Under the cast base of an industrial arm, a 2 mm sheet-steel cover closes the room where the cables lie, and this part keeps carton dust and cleaning splashes out of that joint. The cover is Ø640 mm, the opening is Ø584 mm, and the machined rim round it reaches out to Ø642 mm; sixteen M5 screws on a 616 mm circle, the first at 11.25°, draw the cover to about 2 mm from the rim. The cables rest on the cover with some 13 N, the hall is at 5 to 40 °C, and the yearly need is 1,000.

Thin sheet decides the material. The screws stand 616 × π / 16 = 121 mm apart, and a stiff gasket would bow the cover between them. Closed-cell foam seals at a low closing force and takes up little water.

It is 3 mm thick and is squeezed to 2 mm, a third of its height, which leaves travel for an uneven rim. The ring follows the cover outside and the opening inside, so it is 28 mm wide and nothing hangs into the room. The 5.5 mm screw holes keep 13 mm of foam toward the room and 9 mm outside.

A steel-rule die cuts outline, opening and holes in one stroke.

The part in CadQuery (millimetres):

```python
"""Bottom gasket."""

import cadquery as cq

CLEARANCE = {3: 3.4, 4: 4.5, 5: 5.5, 6: 6.6, 8: 9, 10: 11, 12: 13.5, 16: 17.5, 20: 22, 24: 30}
FOAM = 3  # closed-cell foam under sheet covers: its thickness free

BOTTOM_R = 320
BOTTOM_OPENING_R = 292

result = (
    cq.Workplane("XY")
    .circle(BOTTOM_R)
    .circle(BOTTOM_OPENING_R)
    .polarArray(616 / 2, 11.25, 360, 16)
    .circle(CLEARANCE[5] / 2)
    .extrude(FOAM)
)
```
